Two upright cheeks form the frame of a rope station, and this part ties their outer ends together. One design must serve both the winch and the return station, so we need 24 a year.

From the ground up and out from the centreline: the base plate's top is at 10 mm, with 6.6 mm holes at 25. The cheeks are 20 mm thick, centred at 60, and reach up to 310. They have M8 threads in their ends at heights 50 and 270.

In the return station two M8 tension rods pass through at 35, height 152. Round each, a spring guide 32 mm across presses on the outer face with up to 2.2 kN. A sensor looks at the same face on the centreline, height 152, and needs an unbroken surface there. The stations stand in the rain.

The springs press 25 mm inboard of the cheeks' middle, so the bending is only 2,200 × 0.025 = 55 N m a side. Counting just 100 mm of height, a 12 mm plate sees 23 MPa. The edge threads need that thickness more than the load does: an M6 thread for the base screws leaves 3 mm on each side.

A plain rectangle, 152 × 300 mm, covers both cheeks with 6 mm to spare. It has four 9 mm holes for the cheek screws and two for the tension rods. The winch doesn't use the rod holes, but they do no harm there and keep it to one part. The middle stays solid as the sensor's target.

I laser-cut it from 6061-T6, break its edges on a router, drill and tap it in a jig, and anodise it.

The model, in OpenSCAD:

```openscad
// Tail plate.

$fn = 96;
eps = 0.01;

RETURN_Z = 92;
IDLER_R = 60;
BASE_T = 10;
END_T = 12;
STATION_TOP = 310;
CHEEK_IN = 50;
CHEEK_T = 20;
CHEEK_Y = CHEEK_IN + CHEEK_T / 2;
CHEEK_OUT = CHEEK_IN + CHEEK_T;
CHEEK_SCREW_ZS = [50, 270];
BASE_SCREW_Y = 25;
JACK_Y = 35;
JACK_Z = RETURN_Z + IDLER_R;
M6_PITCH = 1;
M8_CLEARANCE = 9;
SIDES = [-1, 1];

module oblong(u0, u1, v0, v1, r) {
    offset(r = r) offset(delta = -r)
        translate([u0, v0]) square([u1 - u0, v1 - v0]);
}

// A thread so deep, going up from the origin; it is drilled three pitches deeper.
module tapped(m, pitch, depth) {
    translate([0, 0, -eps]) {
        cylinder(d = m, h = depth + eps);
        cylinder(d = m - pitch, h = depth + 3 * pitch + eps);
    }
}

module end_screws() {
    for (side = SIDES, z = CHEEK_SCREW_ZS)
        translate([side * CHEEK_Y, z]) circle(d = M8_CLEARANCE);
}

module jacks() {
    for (side = SIDES)
        translate([side * JACK_Y, JACK_Z]) circle(d = M8_CLEARANCE);
}

module base_screws() {
    for (side = SIDES)
        translate([END_T / 2, side * BASE_SCREW_Y, BASE_T])
            tapped(6, M6_PITCH, 17);
}

module tail_plate() {
    difference() {
        rotate([90, 0, 90])
            linear_extrude(END_T)
                difference() {
                    oblong(-CHEEK_OUT - 6, CHEEK_OUT + 6, BASE_T, STATION_TOP, 4);
                    end_screws();
                    jacks();
                }
        base_screws();
    }
}

tail_plate();
```
